An arm holds one motor and its duct out from the body of a small quadcopter, at 36.7° to the craft's cross axis; two are left-handed and two right-handed in position, 1,600 a year in all. With the motor's axis as datum, the motor's 27 mm base sits on top, held by four M3 screws from below on a 16 mm circle, in line with the craft's axes and so turned 36.7° from the arm. Motors with a 19 mm circle should fit too, and a duct's hub is clamped against the underside by the same screws. The body grips the arm from 43 mm inward, with M3 screws at 48.5 and 62 mm, and a shoulder stands at 68.2 mm. Thrust reaches 10 N and a hard landing pushes up with 43 N. Vibration shows in the film, so stiffness matters more than strength.

Since stiffness rules, the arm is milled from 4 mm aluminium 7075-T6. Its neck is 11.5 mm wide and free over 43 mm, which gives 3 × 71,000 × 61 / 43³, about 160 N/mm; 3 mm plate would give about 70. The landing load makes only about 76 MPa at the outer screw hole.

The root widens to 14 mm round its two screws and ends 0.1 mm short of the shoulder. The outer end is a round pad of 14.5 mm radius, which backs the whole motor base and the duct's hub. A 40 mm radius leads the neck into it.

Four short slots take both motor circles, and a 7.5 mm relief hole lies under the shaft. The slots are turned 36.7° from the arm, which makes it handed. But the piece is flat and cut right through, so turning it over gives the other hand, and one part serves all four corners.

The part in build123d (millimetres):

```python
"""Arm. One piece for all corners: turned over, it serves the other hand."""

from math import atan2, cos, degrees, hypot, radians, sin, sqrt
from build123d import *

ARM_T = 4
M3_CLEAR = 3.2
ARM_ANGLE, ARM_L, PAD_R, ARM_W, NECK_W = 36.7, 82.6, 14.5, 14, 11.5
ARM_ROOT = ARM_L - PAD_R  # from the motor
ARM_SCREWS = (48.5, 62)  # from the motor
NECK_FROM, NECK_AT, NECK_R, FLARE_R = 50, 30, 50, 40
MOTOR_CROSS, WIDE_CROSS, RELIEF_D = 16, 19, 7.5


def polar(r, angle, about=(0, 0)):
    return (about[0] + r * cos(radians(angle)), about[1] + r * sin(radians(angle)))


def rounded(corners):
    """A sketch through corners (x, y, radius)."""
    with BuildSketch() as sketch:
        with BuildLine():
            FilletPolyline(*[c[:2] for c in corners], radius=[c[2] for c in corners], close=True)
        make_face()
    return sketch.sketch


def fore(corner):
    return (corner[0], -corner[1], *corner[2:])


reach = hypot(NECK_AT - 8, NECK_W / 2)
tangent = polar(PAD_R, degrees(atan2(NECK_W / 2, 8 - NECK_AT)) - degrees(atan2(sqrt(reach**2 - PAD_R**2), PAD_R)))
side = [(-ARM_ROOT, ARM_W / 2, 1.5), (-NECK_FROM, ARM_W / 2, NECK_R), (-NECK_FROM + 10, NECK_W / 2, NECK_R), (8 - NECK_AT, NECK_W / 2, FLARE_R), (*tangent, 0)]
with BuildPart() as arm:
    with BuildSketch():
        add(rounded(side + [fore(c) for c in reversed(side)]))
        Circle(PAD_R)
        Circle(RELIEF_D / 2, mode=Mode.SUBTRACT)
        with PolarLocations((MOTOR_CROSS + WIDE_CROSS) / 4, 4, ARM_ANGLE):  # motor patterns of 16 and 19 mm
            SlotCenterToCenter((WIDE_CROSS - MOTOR_CROSS) / 2, M3_CLEAR, mode=Mode.SUBTRACT)
    extrude(amount=ARM_T)
    with Locations(*[(-back, 0) for back in ARM_SCREWS]):
        Hole(M3_CLEAR / 2)

result = arm.part
```
